- Keeps rain and dust out between a drone's body and its battery hatch, and pushes the hatch up against its catches so that they don't rattle.
- The body's rim is flat. The hatch's outer edge follows a closed curve through (249, 0), (236, 78), (180, 111), (-30, 120), (-150, 108), (-195, 63) and (-211, 0), mirrored in y.
- The rim's flat runs from 0.3 mm outside that curve, at its narrowest, to 6 mm inside it.
- The hatch's edge is about 1.4 mm wide and stops 2 mm above the rim. To free a catch, the tail is pressed down by a further 0.4 mm.
- The hatch is opened by hand for every change of packs; battery packs are lifted out past the rim.
- 300 a year.

The hatch is thin and shut by hand, so the seal must close on little force. I choose soft closed-cell foam, which doesn't soak up water. At 3 mm thick it is squeezed to 2 mm when the hatch is shut. A third of its height takes up the waviness of formed parts, and still leaves room for the extra 0.4 mm at the catches.

The ring is 6 mm wide: 0.5 mm outside the hatch's edge and 5.5 mm inside it. The narrow edge therefore lands on foam even if the hatch sits a little off, and the foam stays on the rim, clear of the packs.

It is one closed ring, cut from self-adhesive sheet with a steel-rule die. Cord would be cheaper to buy, but leaves a butt joint where water can enter. The adhesive face goes on the rim, so the foam stays put when the hatch opens.

The part in CadQuery (millimetres):

```python
"""Gasket."""

import cadquery as cq

SEAM = [(-211, 0), (-209, 20), (-203, 42), (-195, 63), (-185, 83), (-171, 99), (-150, 108), (-115, 114), (-76, 118),
        (-30, 120), (15, 121), (72, 121), (130, 118), (180, 111), (214, 99), (236, 78), (247, 42), (249, 0)]
GASKET_T = 3
GASKET_OUT = 0.5
GASKET_IN = 5.5


def contour(half, inset=0):
    """A smooth closed outline through one half's points and their mirror image."""
    points = [cq.Vector(x, y, 0) for x, y in half] + [cq.Vector(x, -y, 0) for x, y in half[-2:0:-1]]
    around = zip(points[-1:] + points, points, points[1:] + points[:1])
    points = [p + (b - a).normalized().cross(cq.Vector(0, 0, 1)) * inset for a, p, b in around]
    return cq.Wire.assembleEdges(
        [cq.Edge.makeSpline(points, periodic=True, parameters=list(range(len(points) + 1)))]
    )


gasket = (
    cq.Workplane("XY")
    .add(contour(SEAM, -GASKET_OUT))
    .add(contour(SEAM, GASKET_IN))
    .toPending()
    .extrude(GASKET_T)
)

result = gasket
```
